Core of a torch lifter's carriage, joining ball nut, two guide blocks and saddle. Origin: screw axis, upper end face; x along travel, z outward.

- Nut: body 30×40, flange on upper face, four M4 on a 39 circle, 30 degrees from y. Screw 16 mm.
- Guide blocks: 34 wide, y ±25, faces at z −18.5; M4 threads 4 deep on 26 mm squares centred at x 36.
- Saddle legs: y ±54.5 to ±63.5, on z −3. M4 threads at x 12 and 60, 4 mm dowels at x 36, all y ±58.5.
- Fixed 1 mm covers: sides rise at y ±49, step in at z −10.5, stand at y ±35 to ±36; top passes z 24.5, skirts outside y ±50.
- Sensor target: M6 bolt from below, x 66, y 0.
- Bumpers: y 29, z 11.5 (upper end), 7 (lower).

Stall: 1,131 N along x, at z 42. Dusty. 600 yearly.

The covers need undercut slots along the whole piece, so I put them into an extruded 6063-T6 profile. At 72 mm each, 600 pieces use 43 m a year. We saw it, mill the seats and ends, bore it and anodise it black.

Each slot runs from y 33 to 41, which leaves 2 mm inside the cover. A web outside it turns into a foot 6.5 mm thick for the saddle's leg. The body is 99 wide and ends at z 23.5, 1 mm under the top cover.

A rib 16 wide and 5 deep fills the space between the guide blocks and squares both. The nut's bore is 30 H7, 42 deep, then 20 mm for the screw.

The guide screws pass down from the top, and some of their 8 mm counterbores cut into that bore. Their floor is 4.5 mm thick, so low button heads lie below the nut, and M4 × 8 screws enter 3.5 mm of the 4 mm threads. The two below the nut must go in before it.

The part in CadQuery (millimetres):

```python
"""Inner block."""

import math
import cadquery as cq

STROKE = 100
AXIS_Z = 51.5  # screw and motor axis
EDGE = 0.5  # broken edges and lead-ins
PITCH = {3: 0.5, 4: 0.7, 6: 1}  # metric coarse threads
CLEAR = {3: 3.4, 4: 4.5, 6: 6.6}  # clearance holes
SINK = {3: (6.5, 4), 4: (8, 4.2), 6: (11, 6.4)}  # counterbores: diameter, depth
HEXAGON = {6: (10, 4, 5.2)}  # ISO 4017 and 4032: across flats, head, nut
CORNERS = ((-1, -1), (1, -1), (1, 1), (-1, 1))
DOWEL_PRESS = 3.98
BASE_L = STROKE + 214
BASE_T = 10
PLATE_T = 16
PLATE_W = 70
BEARING_PLATE_X, END_PLATE_X = 62, BASE_L - PLATE_T
BUMPER_L = 18
RAIL_Y = 25
SEAT_DEEP = 1
RAIL_Z = BASE_T - SEAT_DEEP
GUIDE_H = 24
GUIDE_W = 34
GUIDE_HOLES = 26
CARRIAGE_X, CARRIAGE_L = 166, 72
BLOCK_UNDER, BLOCK_TOP, BLOCK_HALF = RAIL_Z + GUIDE_H - AXIS_Z, 23.5, 49.5
RIB_UNDER, RIB_HALF = BLOCK_UNDER - 5, RAIL_Y - GUIDE_W / 2  # each guide block lies with its ground side against the rib
LEDGE_HALF, LEDGE_TOP = 44, BLOCK_UNDER + 5
SLOT_IN, SLOT_OUT, SLOT_TOP = PLATE_W / 2 - 2, 41, 6.5  # labyrinth for the side covers, which run 2 clear of its inner wall
FOOT_HALF, FOOT_TOP, FOOT_UNDER = 64, -3, -9.5
PROFILE_R = 0.5
GUIDE_FLOOR = 4.5  # the M4 x 8 stop 0.5 short of the blocks' thread ends, and their button heads pass below the nut's body
GUIDE_SCREWS = [(CARRIAGE_L / 2 + i * GUIDE_HOLES / 2, s * RAIL_Y + j * GUIDE_HOLES / 2) for i in (-1, 1) for s in (-1, 1) for j in (-1, 1)]
NUT_SEAT_D, NUT_SEAT_DEEP = 30, 42  # H7, the pilot of the SFI 1605 nut, bored from the guide seats and the rib
SCREW_WAY, NUT_THREAD = 20, 10
LEG_Y = 58.5
LEG_SCREW_X = (12, CARRIAGE_L - 12)
LEG_SCREWS = [(x, s * LEG_Y) for s in (-1, 1) for x in LEG_SCREW_X]
LEG_DOWELS = [(CARRIAGE_L / 2, s * LEG_Y) for s in (-1, 1)]
TRAVEL = (BEARING_PLATE_X + PLATE_T + BUMPER_L - CARRIAGE_X, END_PLATE_X - BUMPER_L - CARRIAGE_L - CARRIAGE_X)
HOME = TRAVEL[0] + 3  # the working stroke begins here, and ends 9 short of the lower bumper
NUT_CIRCLE = 39
NUT_ANGLE = 30
NUT_SCREWS = [(i * NUT_CIRCLE / 2 * math.cos(math.radians(NUT_ANGLE)), j * NUT_CIRCLE / 2 * math.sin(math.radians(NUT_ANGLE))) for i, j in CORNERS]
SENSOR_FACE_X = 160
SENSOR_TRIP = HEXAGON[6][0] / 2  # it is damped while the target's head covers the centre of its face
TARGET_X = SENSOR_FACE_X + SENSOR_TRIP - CARRIAGE_X - HOME  # on the carriage: it trips at home and holds until 7 mm into the bumper, twice as far as a stall goes


def block_section(stock=0):
    """Corners (y, z) of the inner block's extrusion; stock lies on the faces that are milled to fit."""
    half = [
        (RIB_HALF + stock, RIB_UNDER), (RIB_HALF + stock, BLOCK_UNDER - stock), (LEDGE_HALF, BLOCK_UNDER - stock), (LEDGE_HALF, LEDGE_TOP),
        (SLOT_IN, LEDGE_TOP), (SLOT_IN, SLOT_TOP), (SLOT_OUT, SLOT_TOP), (SLOT_OUT, FOOT_TOP), (BLOCK_HALF, FOOT_UNDER),
        (FOOT_HALF, FOOT_UNDER), (FOOT_HALF, FOOT_TOP + stock), (BLOCK_HALF, FOOT_TOP + stock), (BLOCK_HALF, BLOCK_TOP)]
    return half + [(-y, z) for y, z in half[::-1]]


block = (
    cq.Workplane("YZ")
    .polyline(block_section())
    .close()
    .extrude(CARRIAGE_L)
    .edges("|X")
    .filter(lambda e: e.Center().z > BLOCK_UNDER + 0.1 and abs(e.Center().z - FOOT_TOP) > 0.1)
    .fillet(PROFILE_R)
)

# nut seat, screw way and the nut's blind threads, drilled three pitches deeper
block = (
    block.faces("<X").workplane(origin=(0, 0, 0))
    .pushPoints([(0, 0)])
    .cskHole(NUT_SEAT_D, NUT_SEAT_D + 2 * EDGE, 90, NUT_SEAT_DEEP)
    .pushPoints([(0, 0)])
    .hole(SCREW_WAY)
    .pushPoints(NUT_SCREWS)
    .cboreHole(4 - PITCH[4], 4, NUT_THREAD, NUT_THREAD + 3 * PITCH[4])
)

# guide block screws
block = (
    block.faces(">Z").workplane(origin=(0, 0, BLOCK_TOP))
    .pushPoints(GUIDE_SCREWS)
    .cboreHole(CLEAR[4], SINK[4][0], BLOCK_TOP - BLOCK_UNDER - GUIDE_FLOOR)
)

# leg screws and dowels, from under the feet
under_feet = cq.Plane(origin=(0, 0, FOOT_UNDER), xDir=(1, 0, 0), normal=(0, 0, -1))
block = (
    block.copyWorkplane(cq.Workplane(under_feet))
    .pushPoints(LEG_SCREWS)
    .cboreHole(CLEAR[4], *SINK[4])
    .pushPoints(LEG_DOWELS)
    .cskHole(DOWEL_PRESS, DOWEL_PRESS + 2 * 0.3, 90)
)

# sensor target
block = (
    block.faces("<Z").workplane(origin=(TARGET_X, 0, RIB_UNDER))
    .pushPoints([(0, 0)])
    .hole(6, -RIB_UNDER)
)

result = block
```
